A stepper motor beside a vertical ball screw drives it by a toothed belt. This part carries the motor in the moving head of a dispensing robot. Datum: motor axis, with "ahead" toward the screw; z0 is the top of the bearing housing; mm.
- Motor: NEMA 23, 0.85 kg, hung below with its flange on z0 and shaft up; pilot 38.1, M4 on a 47.14 square. Its pulley, 19 across, starts at z4; the belt runs at z13–22.
- Bearing housing: ends 32 ahead; M4 threads x±23, 41 and 59 ahead.
- Screw axis 90 ahead; the motor must shift ±2 to tension the belt.
- A bearing cap, 3 high, ends 70 ahead. Stay clear of it.
- Rear panel: M3 x±12, z3, on a face 30 behind.
- Cover inside: x±45.3.
- Belt pull: 118 N.
- Yearly need: 300.

Belt tension is set by sliding the motor, so the plate has four slots, 4.5 mm wide, that give ±2 mm along the belt. M4 screws clamp it to the housing.

A flat 6 mm plate of 6061-T6 is enough. The belt's 118 N acts 14.5 mm above its middle, giving 1.7 N·m; beside the motor's bore, 26 mm of width is left, and the stress is 11 MPa. Six millimetres also gives the motor's M4 screws one and a half diameters of thread, and leaves 1.5 mm above and below the M3 threads in the rear edge.

The 38.15 mm bore centres the motor's pilot. It goes right through, so the pulley can start inside the plate's thickness and the belt stays low.

The front edge lies 67 mm ahead of the motor. That is 3 mm from the bearing cap, and still 1 mm with the motor pushed fully forward. The plate is milled, with the rear threads cut in a jig.

CAD program (build123d, mm):

```python
"""Motor base. Slides on its slots to tension the Z belt. The motor's axis stands at x = 0, y = 26; ahead is -y."""

import math
from functools import cache
from build123d import *

UP = (0, 0, 1)
DOWN = (0, 0, -1)
RIGHT = (1, 0, 0)
BACK = (0, 1, 0)
SIDES = (-1, 1)
PITCH = {3: 0.5, 4: 0.7, 5: 0.8, 6: 1.0}
CLEAR = {3: 3.4, 4: 4.5, 5: 5.5, 6: 6.6}
LEAD_IN = 0.5
PILOT_D = 38.1
MOTOR_HOLES = [(a * 47.14 / 2, b * 47.14 / 2) for a in SIDES for b in SIDES]  # NEMA 23
OVERHANG_BACK = 58
Z_MOTOR_Y, MOTOR_BASE_W, MOTOR_BASE_T, MOTOR_BASE_FRONT = 26, 64, 6, -41
BRACKET_T = 2
MOTOR_BASE_BACK = OVERHANG_BACK - BRACKET_T
MOTOR_BASE_SCREWS = [(s * 23, y) for y in (-33, -15) for s in SIDES]
BRACKET_SCREWS_X = (-12, 12)


def at(point, way=UP, turn=0):
    """A place whose z axis points along way."""
    return Location(Plane(point, x_dir=BACK if abs(way[0]) > 0.9 else RIGHT, z_dir=way)) * Rot(0, 0, turn)


def outline(corners):
    """A face from its corners (x, y), or (x, y, radius) where they are rounded."""
    spots, ends = [Vector(*c[:2]) for c in corners], []
    for k, corner in enumerate(corners):
        here, r = spots[k], corner[2] if len(corner) > 2 else 0
        a, b = (spots[k - 1] - here).normalized(), (spots[(k + 1) % len(spots)] - here).normalized()
        half = math.radians(a.get_angle(b)) / 2
        ends.append([here + a * (r / math.tan(half)), here + (a + b).normalized() * (r / math.sin(half) - r), here + b * (r / math.tan(half))] if r else [here])
    edges = []
    for end, following in zip(ends, ends[1:] + ends[:1]):
        edges += [Edge.make_three_point_arc(*end)] if len(end) > 1 else []
        edges += [Edge.make_line(end[-1], following[0])] if (end[-1] - following[0]).length > 1e-6 else []
    return Face(Wire(edges))


def oblong(x0, x1, y0, y1, r=0):
    return outline([(x0, y0, r), (x1, y0, r), (x1, y1, r), (x0, y1, r)])


@cache
def turned(*rows):
    """A round body about z from rows (diameter, z)."""
    return Solid.revolve(Plane.XZ * outline([(d / 2, z) for d, z in rows]), 360, Axis.Z)


def sunk(points, way, *rows):
    """Holes that open toward way at the points, from rows (diameter, depth)."""
    with Locations(*[at(p, way) for p in points]):
        add(turned((0, 0), *[(d, -depth) for d, depth in rows], (0, -rows[-1][1])), mode=Mode.SUBTRACT)


def drilled(points, way, d, depth):
    sunk(points, way, (d, 0), (d, depth))


def bored(points, way, d, depth):
    """A seat with its lead-in."""
    sunk(points, way, (d + 2 * LEAD_IN, 0), (d, LEAD_IN), (d, depth))


def tapped(points, way, m, depth):
    """Blind threads, drilled three pitches deeper. A thread that goes through is drilled(m)."""
    core = m - PITCH[m]
    sunk(points, way, (m, 0), (m, depth), (core, depth), (core, depth + 3 * PITCH[m]))


with BuildPart() as base:
    with BuildSketch():
        add(oblong(-MOTOR_BASE_W / 2, MOTOR_BASE_W / 2, MOTOR_BASE_FRONT, MOTOR_BASE_BACK, 3))
        with Locations(*MOTOR_BASE_SCREWS):
            SlotCenterToCenter(4, CLEAR[4], rotation=90, mode=Mode.SUBTRACT)
    extrude(amount=MOTOR_BASE_T)
    bored([(0, Z_MOTOR_Y, 0)], DOWN, PILOT_D + 0.05, MOTOR_BASE_T)
    drilled([(x, Z_MOTOR_Y + y, 0) for x, y in MOTOR_HOLES], DOWN, 4, MOTOR_BASE_T)
    tapped([(x, MOTOR_BASE_BACK, MOTOR_BASE_T / 2) for x in BRACKET_SCREWS_X], BACK, 3, 6)

result = base.part
```
